A drone's battery, 49 mm wide and 36 mm high, slides forward on its tray toward the firewall. Nut flanges 10 mm across, with screw ends, stand 1 mm out of that wall and could wear through the pack's sleeve. From the tray's top and the centreline, the nuts lie 21 mm to each side, at heights of 8 and 22 mm. Between them the wall has a 33 mm round opening, centred 15 mm up, with a lead slot 21 mm wide running down from it. Two spacers must hold the pack clear, sharing 21 N in hard braking. They shouldn't close the opening, which passes air. Forty pieces a year.

The spacer only has to be thicker than the 1 mm the screws stand out, and narrow enough to miss the nuts. A strip of 2 mm plywood does that and leaves 1 mm of air between screw and pack. It is laser-cut, with corners rounded to 2 mm so that none digs into the sleeve.

At 8 mm wide, and centred 11 mm from the middle, it clears the nut flanges by 1 mm. Its length of 30 mm lets it stand on the tray and bridge the round opening, with wall to glue to near its ends. Carried only at those ends, it would see 10.5 x 30/4 = 79 N mm, or 15 MPa, which plywood bears. The gap between the two strips keeps the middle of the opening free.

CAD program (build123d, mm):

```python
"""Battery stop. Two of them keep the pack off the nuts on the firewall.

It is drawn flat: x = 0 is the strip's own middle, 11 mm from the centreline, y is the height above the tray, and z runs from the firewall toward the pack.
"""

from build123d import *

BATTERY_STOP = (8, 30, 2)


def polygon(corners, radius=0):
    face = Face(Wire.make_polygon([tuple(corner) for corner in corners]))
    return face.fillet_2d(radius, face.vertices()) if radius else face


def between(x0, x1, y0, y1, radius=0):
    """A rectangle by its four sides."""
    return polygon([(x0, y0), (x1, y0), (x1, y1), (x0, y1)], radius)


def plate(outline, thickness):
    with BuildPart() as piece:
        with BuildSketch():
            add(outline)
        extrude(amount=thickness)
    return piece.part


width, height, thickness = BATTERY_STOP

result = plate(between(-width / 2, width / 2, 0, height, 2), thickness)
```
